Please design the main wheel body for a small pool-floor robot. The wheels roll freely; nothing drives them. Two are fitted to each robot, 100,000 a year.

Measure along the axle from the wheel's inner side. Two plastic ball bearings, 10 × 22 × 6, occupy 0 to 6 mm and 19 to 25 mm. The axle pin's Ø31 cap lies outside them, with its underside at 26.6 mm. A soft tread, finishing at Ø82 and 28.4 mm wide, is carried on the rim. The wheel turns in a well of 44 mm radius, and the body's edge is at 30 mm.

One wheel in each pair also holds four magnets, Ø10 × 10, on a 25.5 mm radius near the inner side, for a rotation sensor. Set down full of water, the robot puts 43 N on each wheel. Expect chlorine, salt, sand and sun.

The load is small, so this is a thin moulding that must hold two bearings true and stand the sun. I choose ASA.

Rim and hub are walls of about 2 mm joined by a face at the outer side. The wheel is open toward the robot, so most of it draws straight off the core. The rim is Ø74, which leaves 4 mm for the tread, and a step near the face gives the tread an edge to end against.

Each bearing seat is 0.1 mm larger in radius than the bearing. Six small ribs reach 0.02 mm past the bearing's size and centre it without play, which is easier to hold than a full press fit. Shoulders between the seats keep the bearings apart, and thicken the hub there to about 3.5 mm. A 4 mm deep recess, Ø31.8, takes the pin's cap.

Every wheel gets the four magnet pockets, filled or not, so one mould serves both sides. Between the pockets, ribs 1.8 mm thick tie the hub to the rim.

The model, in CadQuery:

```python
"""Wheel."""

import math
import cadquery as cq

DRAFT, RIB_DRAFT = 1, 0.6
CRUSH_RIBS, CRUSH_W, CRUSH_GRIP = 6, 1, 0.02  # they centre the rings of the plastic bearings without play
WHEEL_W = 29
WHEEL_FACE_D = 68
WHEEL_RIM_R = 37
CAP_D = 31
BEARING_OUT_D = 22
BEARING_W = 6
BEARING_SPAN = 19
MAGNET_D, MAGNET_T, MAGNET_R, MAGNETS = 10, 10, 25.5, 4  # epoxy-coated, north and south outward in turn


def lean(height, draft=DRAFT):
    """How far a drafted face moves over a height."""
    return abs(height) * math.tan(math.radians(draft))


def around(body, radius, count, start=0):
    """Copies of a body, evenly spaced about Z."""
    return (
        cq.Workplane("XY")
        .polarArray(radius, start, 360, count)
        .eachpoint(lambda loc: body.val().moved(loc))
    )


def post(d, z0, z1, draft=RIB_DRAFT):
    """A round boss or cored hole: d across at z0, tapering toward z1."""
    height = abs(z1 - z0)
    return cq.Workplane(
        obj=cq.Solid.makeCone(
            d / 2, d / 2 - lean(height, draft), height, cq.Vector(0, 0, z0), cq.Vector(0, 0, z1 - z0)
        )
    )


def seat(d, z0, z1, draft=RIB_DRAFT):
    """A drafted seat or spigot from z0 toward z1, that is d across in its middle."""
    return post(d + lean(z1 - z0, draft), z0, z1, draft)


def crush_rib(r, way, mouth, floor):
    """A rib on +X that bears on a bearing's ring at r, outward (1) or inward (-1), with a lead-in at the seat's mouth."""
    root, crest, inward = r - way * 0.6, r + way * CRUSH_GRIP, math.copysign(1, floor - mouth)
    return (
        cq.Workplane("XZ")
        .polyline([(root, mouth + 0.6 * inward), (crest, mouth + 2.2 * inward), (crest, floor), (root, floor)])
        .close()
        .extrude(CRUSH_W / 2, both=True)
    )


HUB_TOP_Z = BEARING_SPAN + BEARING_W
RIM_TOP_Z = WHEEL_W - 2.8


def make_wheel():
    """About its axle, the face toward +Z."""
    face, r, recess = WHEEL_FACE_D / 2, BEARING_OUT_D / 2 + 0.1, CAP_D / 2 + 0.4  # ribs centre the bearings, and the pin holds them against the hub's shoulders
    profile = [
        (WHEEL_RIM_R, 0), (WHEEL_RIM_R - 0.3, RIM_TOP_Z), (face, RIM_TOP_Z), (face, WHEEL_W - 0.6),
        (recess, WHEEL_W), (recess - 0.1, HUB_TOP_Z),
        (r + 0.5, HUB_TOP_Z), (r + 0.1, HUB_TOP_Z - 0.4), (r, BEARING_SPAN), (r - 1.3, BEARING_SPAN),
        (r - 1.1, BEARING_W), (r, BEARING_W), (r + 0.1, 0.4), (r + 0.5, 0),
        (r + 2.2, 0), (r + 2.5, HUB_TOP_Z - 2.2), (recess + 2, HUB_TOP_Z - 2.2), (recess + 2.1, WHEEL_W - 2.5),
        (face - 2.6, WHEEL_W - 3), (WHEEL_RIM_R - 2.5, RIM_TOP_Z - 2.4), (WHEEL_RIM_R - 2.1, 0),
    ]
    wheel = (
        cq.Workplane("XZ")
        .polyline(profile)
        .close()
        .revolve(360, (0, 0, 0), (0, 1, 0))
        .rotate((0, 0, 0), (0, 0, 1), 7)
    )

    for mouth, floor in ((0, BEARING_W), (HUB_TOP_Z, BEARING_SPAN)):
        wheel = wheel.union(around(crush_rib(BEARING_OUT_D / 2, -1, mouth, floor), 0, CRUSH_RIBS))

    x0, x1, z0 = r + 1.5, WHEEL_RIM_R - 1.2, HUB_TOP_Z - 0.5
    rib = (
        cq.Workplane(cq.Plane(((x0 + x1) / 2, 0, z0), (1, 0, 0), (0, 0, -1)))
        .rect(x1 - x0, 1.8)
        .extrude(z0 - 2, taper=RIB_DRAFT)
    )
    wheel = wheel.union(around(rib, 0, MAGNETS, 45))

    x0, x1 = recess + 1, face - 0.2
    rib_top = (
        cq.Workplane("XY", origin=((x0 + x1) / 2, 0, z0))
        .rect(x1 - x0, 1.8)
        .extrude(WHEEL_W - 2.2 - z0)
    )
    wheel = wheel.union(around(rib_top, 0, MAGNETS, 45))

    # pockets for the magnets
    wheel = wheel.union(around(post(MAGNET_D + 4, WHEEL_W - 2.2, 0, DRAFT), MAGNET_R, MAGNETS))
    wheel = wheel.cut(around(post(MAGNET_D - 0.4, MAGNET_T, WHEEL_W - 3.2, DRAFT), MAGNET_R, MAGNETS))
    return wheel.cut(around(seat(MAGNET_D + 0.35, 0, MAGNET_T + 0.5), MAGNET_R, MAGNETS))


result = make_wheel()
```
